- Locks two round stop sleeves against turning once their end positions are set. Each must be released without loosening the other.
- Datum: the middle between the sleeves, on the housing's end face.
- Sleeves: 28.95 mm outside, axes at ±19 mm across, standing 7.8 mm out of the face. Either may be screwed 0.58 mm further in.
- Covers wider than the sleeves are bolted on afterwards, at the sleeves' outer ends.
- Two plugs, 8 mm across, stand on the face at 32 mm across, 16 mm above and below the axes.
- On the other side, four 4.2 mm round grooves for switches open on the face: two at 31.8 mm across, 15.3 mm above and below the axes, and two at 34.5 mm across, 9.6 mm above and below. Switches slide in from the end, so the grooves must stay open.
- Tools reach in from above only.
- Surroundings: washed down, 5 to 60 °C.
- One per unit, 1,500 a year.

The plugs and the switch grooves set the outside. The plugs' edges are 16.6 mm from the nearer sleeve's axis, and the closest grooves' edges only 16.1 mm from the other's, so the plate's ends get a 16 mm radius. Round a 29 mm bore that leaves bands only 1.5 mm thick.

A cut above the solid middle and a slit through the top make two separate tongues, one for each band. An M2.5 screw from above pulls each tongue down and tightens its own sleeve.

Tightening bends the thin bands hard, to an estimated 700 MPa. Aluminium, mild steel or common stainless steel would stay bent. Tempered 42CrMo4 is strong enough, but washing takes the oil off, and blackened steel then rusts. So the plate is stainless steel 1.4542 in condition H1025, which yields at about 1,000 MPa. The screws are stainless too and would gall in its threads, so they go in with anti-seize paste. The sleeves are blackened steel, which rusts faster where it touches wet stainless and could seize in the plate's bores, so their designer is asked to make them of stainless steel as well.

At 7 mm thick it leaves 0.8 mm under the covers, still 0.2 mm with a sleeve screwed in by its full 0.58 mm. It is milled from flat bar already in condition H1025, then drilled, tapped and slit on edge.

CAD program (FreeCAD, mm):

```python
"""Clamp plate. Lies flat: X along its length, +Y to the screws. Of stainless steel 1.4542 H1025, so that its thin bands outlast the clamp screws and the washing."""

import math
import FreeCAD as App
import Part
from FreeCAD import Vector

BORE_Y = 19
SLEEVE_D = 29
COVER_HOLE_D = 2.7
CLAMP_D, CLAMP_T = 32, 7
CLAMP_SLIT_W, CLAMP_CUT_W, CLAMP_CUT_H = 2, 2, 11.2
CLAMP_SCREW_Y, CLAMP_SCREW, CLAMP_CBORE_D, CLAMP_CBORE_DEPTH = 3.5, 2.5, 5.2, 2.4
CLAMP_TAP = 11.3  # the stainless screws go in with anti-seize paste
CLAMP_DRILL = 12
COARSE = {2.5: 0.45, 3: 0.5, 4: 0.7, 5: 0.8, 6: 1}


def core(thread):
    """Tap drill of a coarse thread."""
    return round(thread - COARSE[thread], 2)


def half_section(outline):
    """The half section of a round piece, from corners (diameter, z)."""
    points = [Vector(d / 2, 0, z) for d, z in outline]
    return Part.Face(Part.makePolygon(points + points[:1]))


def bore_tool(steps, point):
    """A stepped hole down from z = 0: steps (diameter, depth), and a drill's point of that angle."""
    outline, z = [(0, 0)], 0
    for d, depth in steps:
        outline += [(d, -z), (d, -depth)]
        z = depth
    outline.append((0, -z - steps[-1][0] / 2 / math.tan(math.radians(point / 2))))
    return half_section(outline).revolve(Vector(0, 0, 0), Vector(0, 0, 1), 360)


def line(x1, y1, x2, y2):
    return Part.makeLine(Vector(x1, y1, 0), Vector(x2, y2, 0))


def arc(x1, y1, x2, y2, x3, y3):
    """An arc from the first point through the second to the third."""
    return Part.Arc(Vector(x1, y1, 0), Vector(x2, y2, 0), Vector(x3, y3, 0)).toShape()


def bore_x(y):
    """Where the inner side of a sleeve bore lies at the height y."""
    return BORE_Y - math.sqrt((SLEEVE_D / 2) ** 2 - y ** 2)


screw_hole = bore_tool([(CLAMP_CBORE_D, CLAMP_CBORE_DEPTH), (COVER_HOLE_D, CLAMP_D / 2 - CLAMP_CUT_H),
                        (CLAMP_SCREW, CLAMP_TAP), (core(CLAMP_SCREW), CLAMP_DRILL)], point=140)

# The slit and the cut open both bores, so the plate has one outline
r = CLAMP_D / 2
end = BORE_Y + r
far = BORE_Y + SLEEVE_D / 2
slit = CLAMP_SLIT_W / 2
low, high = CLAMP_CUT_H - CLAMP_CUT_W / 2, CLAMP_CUT_H + CLAMP_CUT_W / 2
x_low, x_high = bore_x(low), bore_x(high)
outline = Part.Wire([
    line(slit, r, BORE_Y, r),
    arc(BORE_Y, r, end, 0, BORE_Y, -r),
    line(BORE_Y, -r, -BORE_Y, -r),
    arc(-BORE_Y, -r, -end, 0, -BORE_Y, r),
    line(-BORE_Y, r, -slit, r),
    line(-slit, r, -slit, high),
    line(-slit, high, -x_high, high),
    arc(-x_high, high, -far, 0, -x_low, low),
    line(-x_low, low, x_low, low),
    arc(x_low, low, far, 0, x_high, high),
    line(x_high, high, slit, high),
    line(slit, high, slit, r),
])
plate = Part.Face(outline).extrude(Vector(0, 0, CLAMP_T))

for x in (CLAMP_SCREW_Y, -CLAMP_SCREW_Y):
    place = App.Placement(Vector(x, CLAMP_D / 2, CLAMP_T / 2), App.Rotation(Vector(1, 0, 0), -90))
    plate = plate.cut(screw_hole.transformed(place.toMatrix()))

result = plate
Part.show(result)
```
